On a tracked carrier, an M12 bolt clamps the axle of each track's idler between two cheek plates. It must be slackened and tightened from outside alone, with about 80 N m, because its inner end lies in a 32 mm gap between the inner cheek and the hull. Design the piece that takes the bolt's thread there. The bolt's end stands 21.6 mm out of the cheek. It slides 80 mm along a slot 13.5 mm wide in the cheek, which is 7.9 mm thick. At the end nearer the carrier's middle the slot runs 22 mm further than the bolt ever goes. The cheek is 70 mm high there, centred on the slot. Mud and water reach the place. We need 80 a year.

No spanner fits into the gap, so the nut has to hold itself against turning, at any place along the slot. I make it a block of 52 x 30 mm, with a reamed 12 mm hole 22 mm from the thread. A bought dowel pin pressed in there stands into the slot and slides along with the bolt. After less than 4 degrees of play it meets the slot's edge. At 80 N m it takes 80 / 0.022 = 3.6 kN.

The block is 19 mm thick. That gives the M12 1.6 diameters of thread, and with the bolt's end it fills 22 of the 32 mm.

Steel C45 flat bar comes in this thickness, so the block is only sawn, tapped and reamed. At 80 a year that needs no tooling. Zinc plating keeps the thread free in the wet.

CAD program (build123d, mm):

```python
"""Idler nut."""

from functools import cache
from typing import NamedTuple
from build123d import *

FINE = {22: 1.5, 25: 1.5}  # of unions and glands
PITCH = {3: 0.5, 4: 0.7, 5: 0.8, 6: 1, 8: 1.25, 10: 1.5, 12: 1.75, 16: 2, 20: 2.5, **FINE}  # ISO 261
SLAB = 19.05
IDLER_NUT_L = 52
IDLER_NUT_W = 30
PEG_X = -22
PEG_D = 12
UP, CUT = (Align.CENTER, Align.CENTER, Align.MIN), Mode.SUBTRACT
PZ = (0, 0, 1)


def facing(origin, z_dir, x_dir=None):
    return Plane(origin=origin, z_dir=z_dir, x_dir=x_dir).location


def block(x0, x1, y0, y1, z0, z1, mode=Mode.ADD):
    with Locations((x0, y0, z0)):
        Box(x1 - x0, y1 - y0, z1 - z0, align=Align.MIN, mode=mode)


class Holes(NamedTuple):
    """Holes of one size: their mouths, the way out of them, and a counterbore's diameter and depth."""
    mouths: list
    out: tuple
    d: float
    depth: float
    kind: str = "through"  # or blind, flat, tapped, tapped through, reamed
    sink: tuple = None


def tapped(mouths, out, size, depth, through=False):
    return Holes(mouths, out, size, depth, "tapped through" if through else "tapped")


def drill(*patterns):
    for holes in patterns:
        with Locations(*[facing(mouth, -Vector(holes.out)) for mouth in holes.mouths]):
            Cylinder(holes.d / 2, holes.depth, align=UP, mode=CUT)
            if holes.kind == "tapped":
                Cylinder((holes.d - PITCH[holes.d]) / 2, holes.depth + 2 * PITCH[holes.d], align=UP, mode=CUT)
            if holes.sink:
                Cylinder(holes.sink[0] / 2, holes.sink[1], align=UP, mode=CUT)


IDLER_NUT_X = IDLER_NUT_W / 2 - IDLER_NUT_L
IDLER_NUT_HOLE, PEG_HOLE = tapped([(0, 0, SLAB)], PZ, 12, SLAB, True), Holes([(PEG_X, 0, SLAB)], PZ, PEG_D, SLAB, "reamed")


@cache
def make_idler_nut():
    with BuildPart() as nut:
        block(IDLER_NUT_X, IDLER_NUT_X + IDLER_NUT_L, -IDLER_NUT_W / 2, IDLER_NUT_W / 2, 0, SLAB)
        drill(IDLER_NUT_HOLE, PEG_HOLE)
    return nut.part


result = make_idler_nut()
```
